The cup turns a robot's wrist: it takes the output of the bend reducer over to the wrist body beside it and covers the reducer, which is bought sealed and holds its own grease. Heights count from the wrist centre along the bend axis. The output's end face lies at 86 mm, with a spigot of 80 mm and six M8 threads on a 62 mm circle; the reducer below is 138 mm across up to 63 mm, and stands on the forearm's disc, which is 150 mm across with its top at 53 mm. The wrist body's face lies at 55 mm, with M8 threads 98 and 112 mm from the axis at ±18 mm, and an 8 mm pin at 105 mm. A stop puts 280 N m on the bend axis, of which an estimated 147 N m twist the joint with the body. Low mass matters at the arm's end, and grease must be refilled in place; 400 a year.

A round hood with one solid arm is a simple casting, and mass counts here, so I sand-cast it in A356, have it aged to T6 for the pressure under the screw heads, and mill it from two sides.

The hood is 168 mm across with a wall of about 9 mm, and clears the reducer by 6 mm a side at the rim. A recess 80 mm wide and 4 mm deep centres it on the output. Six M8 heads sit 5 mm deep in the 11 mm floor and leave 6 mm under them.

The arm is 24 mm thick under its four M8 screws. At 18 kN each, 19.3 mm from their middle and a friction of 0.15, they hold 4 × 18,000 × 0.15 × 0.0193 = 208 N m against 147. The pin only sets the angle.

The reducer is refilled through the floor. Two plugged M6 threads lie 12 mm to either side of the bend axis, over 5 mm holes through the output that are ordered with the reducer: one lets grease in, the other lets the old grease out. Liquid sealant round each hole keeps grease from creeping out between cup and output. A port in the wall would not refill the reducer: it would end outside the sealed case, and grease would run out through the 2 mm gap between the rim and the forearm's disc.

The model, in build123d:

```python
"""Wrist cup."""

import math
from functools import cache
from typing import NamedTuple
from build123d import *
from build123d.topology import SkipClean

METRIC = {3: (0.5, 3.4, 5.5, 2.5, 6.5), 4: (0.7, 4.5, 7, 3, 8), 5: (0.8, 5.5, 8.5, 4, 10), 6: (1, 6.6, 10, 5, 11), 8: (1.25, 9, 13, 6, 15),
          10: (1.5, 11, 16, 8, 18), 12: (1.75, 13.5, 18, 10, 20), 16: (2, 17.5, 24, 14, 26), 20: (1.5, 20.5)}      # by thread: pitch, clearance hole, head, hexagon socket, spot face; M20 is a fine thread


class Flat(NamedTuple):
    """A milled face: what stands above it within the box is taken off, to the cutter's radius in the corners."""
    name: str
    way: str
    level: float
    box: tuple
    stock: float = 4
    cutter: float = 50


class Bore(NamedTuple):
    """A round seat or recess, opened from the size "rough"; a fit has a lead-in."""
    name: str
    way: str
    level: float
    d: float
    depth: float
    rough: float = 0
    at: tuple = (0, 0)
    fit: bool = False


class Holes(NamedTuple):
    """Drilled holes; kind is "drill", "tap" (d is the thread), "ream", "flat" (a spot face or counterbore) or "dimple" (it ends in the drill's point)."""
    name: str
    way: str
    level: float
    points: list
    d: float
    depth: float
    kind: str = "drill"


class Keyseat(NamedTuple):
    """A keyway in a shaft, sunk to "level"; "ends" are the centres of its round ends."""
    name: str
    way: str
    level: float
    ends: list
    width: float


class Dowels(NamedTuple):
    """Pins, pressed "deep" into the face at "level", which looks toward "way": round ones to ISO 2338, or diamond pins of the same sizes."""
    way: str
    level: float
    points: list
    d: int
    length: int
    deep: float

    def seats(self):
        return Holes("dowel holes", self.way, self.level, self.points, self.d, self.deep, "ream")

    def mates(self, way, level, depth):
        return Holes("dowel holes", way, level, self.points, self.d, depth, "ream")

    def feet(self):
        return [spot(self.way, self.level, *p) * Pos(0, 0, -self.deep) for p in self.points]


class Bolts(NamedTuple):
    """ISO 4762 screws through a thickness "grip" into the face at "level"; their heads look toward "way"."""
    name: str
    way: str
    level: float
    points: list
    m: int
    length: float
    grip: float

    def above(self, height):
        return self.level + (height if self.way[0] == "+" else -height)

    @property
    def back(self):
        return ("-" if self.way[0] == "+" else "+") + self.way[1]

    def tapped(self, more=0):
        return Holes(self.name, self.way, self.level, self.points, self.m, math.ceil(self.length - self.grip + 2 * METRIC[self.m][0]) + more, "tap")

    def clear(self, more=1):
        return Holes(self.name, self.back, self.level, self.points, METRIC[self.m][1], self.grip + more)

    def seats(self, depth, d=None):
        return Holes(self.name, self.way, self.above(self.grip + depth), self.points, d or METRIC[self.m][4], depth, "flat")

    def heads(self):
        return [spot(self.way, self.above(self.grip), *p) for p in self.points]


def polar(r, angle, about=(0, 0)):
    return about[0] + r * math.cos(math.radians(angle)), about[1] + r * math.sin(math.radians(angle))


def ring(d, count, first=0, about=(0, 0)):
    return [polar(d / 2, first + 360 * k / count, about) for k in range(count)]


def grid(us, vs):
    return [(u, v) for u in us for v in vs]


def spot(way, level, u=0, v=0):
    """The place at (u, v) on that level, its z toward "way"."""
    sign = 1 if way[0] == "+" else -1
    at, x_dir, z_dir = {"X": ((level, u, v), (0, 1, 0), (sign, 0, 0)), "Y": ((u, level, v), (1, 0, 0), (0, sign, 0)), "Z": ((u, v, level), (1, 0, 0), (0, 0, sign))}[way[1]]
    return Plane(at, x_dir, z_dir).location


def zero_mark(way, level, u, v, d=3):
    """One of two dimples that meet across a joint at its zero. They show the motor's turn, and its encoder gives the rest"""
    return Holes("zero mark", way, level, [(u, v)], d, d - 1, "dimple")


STOCK = 3
LEAD_IN = 0.8
WRIST_PLUG = 6              # thread and length of the wrist's grease plugs
WRIST_FACE = 120
WRIST_TOP = 55
CUP_R, CUP_TOP, CUP_SEAT = 84, 97, 86
CUP_BOLTS = Bolts("cup screws", "+Z", CUP_SEAT, ring(62, 6), 8, 16, 6)
CUP_ARM_BOLTS = Bolts("cup arm screws", "+Z", WRIST_TOP, grid((98, 112), (-18, 18)), 8, 40, 24)      # they pass the bend torque from cup to body by friction
CUP_DOWEL = Dowels("+Z", WRIST_TOP, [(105, 0)], 8, 20, 11)      # reducer and bearing centre cup and body, and this pin clocks them
CUP_PORTS = Holes("grease ports", "+Z", CUP_TOP, [(0, -12), (0, 12)], WRIST_PLUG, CUP_TOP - CUP_SEAT + 1, "tap")      # inlet and outlet, over the holes through the reducer's output
CUP_JIG_CUTS = [zero_mark("+Y", CUP_R, 0, WRIST_TOP + 7)]
CUP_CUTS = [
    Flat("rim", "-Z", WRIST_TOP, (-115, -115, 155, 115), STOCK), Bore("reducer seat", "-Z", CUP_SEAT - 4, 80, 4, fit=True), CUP_BOLTS.clear(), CUP_ARM_BOLTS.clear(),
    CUP_BOLTS.seats(6), Flat("screw land", "+Z", CUP_ARM_BOLTS.above(CUP_ARM_BOLTS.grip), (CUP_R + 4, -55, 145, 55), 9, 20), CUP_DOWEL.mates("-Z", WRIST_TOP, 11), CUP_PORTS]
KEY_H = 3
PLANES = {"X": Plane.YZ, "Y": Plane.XZ, "Z": Plane.XY}


def outline(points=(), circles=(), boxes=(), r=0):
    """A sketch of a polygon, circles (u, v, radius) and boxes (u0, v0, u1, v1) in one, its corners rounded to r."""
    with BuildSketch() as sketch:
        if points:
            turn = sum(a[0] * b[1] - a[1] * b[0] for a, b in zip(points, [*points[1:], points[0]]))
            Polygon(*(points if turn > 0 else points[::-1]), align=None)
        for u, v, radius in circles:
            with Locations((u, v)):
                Circle(radius)
        for u0, v0, u1, v1 in boxes:
            with Locations(((u0 + u1) / 2, (v0 + v1) / 2)):
                Rectangle(u1 - u0, v1 - v0)
        if r:
            fillet([v for v in sketch.vertices() if is_corner(sketch.edges(), Vector(v))], r)
    return sketch.sketch


def slot(a, b, width):
    """A sketch with round ends about the points a and b."""
    with BuildSketch() as sketch:
        with Locations(((a[0] + b[0]) / 2, (a[1] + b[1]) / 2)):
            SlotCenterToCenter(math.dist(a, b), width, rotation=math.degrees(math.atan2(b[1] - a[1], b[0] - a[0])))
    return sketch.sketch


def is_corner(edges, at):
    ways = [e % t for e in edges for t in (0, 1) if ((e @ t) - at).length < 1e-5]
    return len(ways) == 2 and ways[0].cross(ways[1]).length > 0.02


def slab(axis, sketch, start, end, draft=0, edge=0):
    """The sketch drawn along an axis from start to end, with draft, its far edge rounded."""
    way = Vector(*(math.copysign(axis == a, end - start) for a in "XYZ"))
    faces = [Pos(Vector(*(start * (axis == a) for a in "XYZ"))) * PLANES[axis].location * f for f in sketch.faces()]
    with BuildPart() as piece:
        for f in faces:
            extrude(f if f.normal_at().dot(way) > 0 else -f, abs(end - start), taper=draft)
        if edge:
            fillet(piece.faces().sort_by(Axis((0, 0, 0), way))[-1].edges(), edge)
    return piece.part


def turned(axis, profile, at=(0, 0), r=0):
    """A profile of (radius, level) points turned about an axis through "at"; r rounds the corners that are off the axis."""
    with BuildSketch(Plane.XZ) as sketch:
        Polygon(*profile, align=None)
        if r:
            fillet([v for v in sketch.vertices() if v.X > 1e-6], r)
    with BuildPart() as piece:
        revolve(sketch.sketch, Axis.Z)
    return piece.part.moved(spot("+" + axis, 0, *at))


def drill_depth(holes):
    """Depth of the full diameter that the drill leaves."""
    return holes.depth + {"tap": 2 * METRIC.get(holes.d, (1,))[0], "ream": 1}.get(holes.kind, 0)


def cutter_shape(cut):
    """What a feature takes away."""
    if isinstance(cut, Flat):
        top = cut.level + (cut.stock + 1) * (1 if cut.way[0] == "+" else -1)
        narrow = min(cut.box[2] - cut.box[0], cut.box[3] - cut.box[1])
        return [slab(cut.way[1], outline(boxes=[cut.box], r=min(cut.cutter, narrow - 0.1) / 2), cut.level, top)]
    if isinstance(cut, Keyseat):
        return [slab(cut.way[1], slot(*cut.ends, cut.width), cut.level, cut.level + KEY_H * (1 if cut.way[0] == "+" else -1))]
    r = cut.d / 2
    if isinstance(cut, Bore):
        mouth = [(r, -LEAD_IN), (r + LEAD_IN, 0), (0, 0)] if cut.fit else [(r, 0), (0, 0)]
        return [spot(cut.way, cut.level, *cut.at) * turned("Z", [(0, -cut.depth), (r, -cut.depth), *mouth])]
    core = r - METRIC[cut.d][0] / 2 if cut.kind == "tap" else r
    floor = [(0, -drill_depth(cut) - 0.3 * cut.d * (cut.kind == "dimple")), (core, -drill_depth(cut))] + ([(core, -cut.depth), (r, -cut.depth)] if cut.kind == "tap" else [])
    shape = turned("Z", [*floor, (r, 0), (0, 0)])
    return [spot(cut.way, cut.level, *p) * shape for p in cut.points]


def machine(piece, cuts):
    """Takes the features out of the piece that is being built: faces and bores one by one, then spot faces, then holes."""
    part, holes = piece.part, [c for c in cuts if isinstance(c, Holes)]
    lots = [[c] for c in cuts if c not in holes] + [[c for c in holes if c.kind == "flat"], [c for c in holes if c.kind != "flat"]]
    with SkipClean():
        for lot in filter(None, lots):
            part = part.cut(*(shape for cut in lot for shape in cutter_shape(cut)))
    add(part, mode=Mode.REPLACE)


@cache
def wrist_cup_skin():
    with BuildPart() as piece:
        add(slab("Z", outline(circles=[(0, 0, CUP_R)]), WRIST_TOP - STOCK, CUP_TOP, 2, 8))
        add(slab("Z", outline([(40, -44), (WRIST_FACE, -25), (WRIST_FACE, 25), (40, 44)], r=8), WRIST_TOP - STOCK, CUP_TOP - 9, 2, 5))
    return piece.part


@cache
def wrist_cup_room():
    return turned("Z", [(0, WRIST_TOP - STOCK), (75, WRIST_TOP - STOCK), (73.5, CUP_SEAT - 1), (70, CUP_SEAT + 2), (51, CUP_SEAT + 2), (47, CUP_SEAT - 4), (0, CUP_SEAT - 4)])


with BuildPart() as piece:
    add(wrist_cup_skin())
    add(wrist_cup_room(), mode=Mode.SUBTRACT)
    machine(piece, CUP_CUTS + CUP_JIG_CUTS)

result = piece.part
```
